- Inside a boom, three 7 mm cables and a 6 mm hose must reach the fixed end of a small cable chain without being touched by the trolley above.
- Supports: the tops of two cross ties, each 12 thick, 1,745 mm apart between inner faces. Datum: the outer face of the tie at the drive end.
- The lines arrive from the drive end.
- Bought rubber keeps them off cut edges: an edge sleeve where they enter, and an oval grommet for a slot of 100 x 20 where they leave.
- Chain: 34 wide, 18 high, begins at 942 and runs away from the drive end. Two M4 x 25 screws from below hold it at 954, 8 mm either side of its middle.
- The trolley leaves a lane 42 mm wide. Its plate passes 58 mm above the ties.
- Load: lines and chain, about 1 kg a metre.
- 60 a year.

An open channel would leave the lines free to rise into the trolley, so I run them inside a tube. Hollow section of 30 x 20 x 2 has 26 x 16 inside, enough for the four lines two by two. With the 18 mm chain on top it still clears the trolley's plate by 20 mm.

It is cut to 1,769 mm, so each end lies over the full thickness of a tie and can be welded there. With its own weight it carries about 25 N/m. Simply supported, that sags it by 5 w L⁴ / 384 E I = 1.3 mm.

The lines come out through a slot, 100 x 20, milled in the top wall and centred at 852. That ends 40 mm before the chain and gives them length to rise gently. The grommet lines this slot, and the sleeve lines the tube's mouth at the drive end, where it leaves 24.6 x 14.6, still enough for two by two. Two 4.5 mm holes go through both walls at 954 for the chain's screws, which pass the 20 mm height and have 5 mm left to grip.

The part in build123d (millimetres):

```python
"""Tray. Its origin is the middle of the slot, on the top wall; x runs toward the drive end, where the brief's datum lies at x = 852, and z runs up."""

from build123d import *

DOWN = (0, 0, -1)
BACK = (1, 0, 0)
FAR = (0, 1, 0)
SIDES = (-1, 1)
STAND = (Align.CENTER, Align.CENTER, Align.MIN)
CUT = Mode.SUBTRACT
CLEAR = {3: 3.4, 4: 4.5, 5: 5.5, 6: 6.6, 8: 9, 10: 11, 12: 13.5, 16: 17.5}  # clearance holes
REACH, REACH_MIN, REACH_MAX = 1590, 750, 2100  # the trolley's distance from the axis that the boom swings about: as drawn, least and greatest
OVERTRAVEL = 15
RADIAL_RANGE = (REACH_MIN - OVERTRAVEL - REACH, REACH_MAX + OVERTRAVEL - REACH)
BUFFER = (40, 60, 8, 9)  # diameter, height and stud
TIE_T = 12
TROLLEY_X = (-80, 165)
TIE_XS = (TROLLEY_X[1] - REACH - RADIAL_RANGE[0] + BUFFER[1], TROLLEY_X[0] - REACH - RADIAL_RANGE[1] - BUFFER[1])
SMALL_FIXED_X = -1440
SMALL_SCREW_Y = 8
TRAY, TRAY_X, TRAY_SLOT = (30, 20, 2), (TIE_XS[1] - TIE_T, TIE_XS[0] + TIE_T), (100, 20)  # a tube: the cables run inside it to the chain's fixed end
TRAY_SLOT_X = SMALL_FIXED_X + 90


def facing(point, way, x=None):
    """The place at a point whose z runs along way."""
    return Plane(point, x_dir=x, z_dir=way).location


def bosses(points, way, d, length, mode=Mode.ADD):
    with Locations(*[facing(point, way) for point in points]):
        Cylinder(d / 2, length, align=STAND, mode=mode)


def holes(points, way, d, depth):
    bosses(points, way, d, depth, CUT)


w, h, wall = TRAY
with BuildPart() as tray:
    with BuildSketch(Plane((TRAY_X[0] - TRAY_SLOT_X, 0, -h / 2), x_dir=FAR, z_dir=BACK)):
        RectangleRounded(w, h, 1.5 * wall)
        RectangleRounded(w - 2 * wall, h - 2 * wall, wall / 2, mode=CUT)
    extrude(amount=TRAY_X[1] - TRAY_X[0])
    with BuildSketch():
        SlotOverall(*TRAY_SLOT)
    extrude(amount=-wall, mode=CUT)
    holes([(SMALL_FIXED_X - 12 - TRAY_SLOT_X, side * SMALL_SCREW_Y, 0) for side in SIDES], DOWN, CLEAR[4], h)

result = tray.part
```
